- Keeps the inner rings of two ball bearings apart on a drone's rotor shaft, and passes the clamping force between them.
- Shaft: 20.01 mm, steel.
- Facing sides of the inner rings: 30 mm apart. The rings are 27 mm outside; the fixed outer rings start at 27.4 mm.
- The housing bore around it is 37 mm and stands still.
- An M8 screw at the shaft's end clamps the whole stack with about 15 kN.
- Turns with the shaft at up to 3,700 rpm, and must slip on by hand.
- Warm, sealed from rain by the bearings.
- 480 a year.

This is a plain sleeve, 30 mm long, and its ends matter most: they must be parallel, or the clamping force tilts the bearing rings. Turning gives bore and faces from one bar.

The outside is 25 mm. That bears on the inner rings but stays 1.2 mm clear of the fixed outer rings. The bore is 20.25 mm, which slides over the shaft with 0.12 mm all round, so the bearings alone locate the shaft.

The section left is 169 mm², and 15 kN presses it with 89 MPa. That is far below what 7075-T6 bears, so steel would only add weight. Aluminium makes it about 14 g.

The model, in FreeCAD:

```python
"""Bearing spacer."""

import FreeCAD as App
import Part
from FreeCAD import Vector

BASE_TOP = 128
BEARING_D = 20
BEARING_W = 12
LOWER_BEARING_Z = 74
UPPER_BEARING_Z = BASE_TOP - BEARING_W
SPACER_D = 25
SPACER_L, SPACER_BORE = UPPER_BEARING_Z - LOWER_BEARING_Z - BEARING_W, BEARING_D + 0.25
outside = SPACER_D
bore = SPACER_BORE
thick = SPACER_L

ring = Part.makeCylinder(outside / 2, thick).cut(Part.makeCylinder(bore / 2, thick))

result = ring
Part.show(result)
```
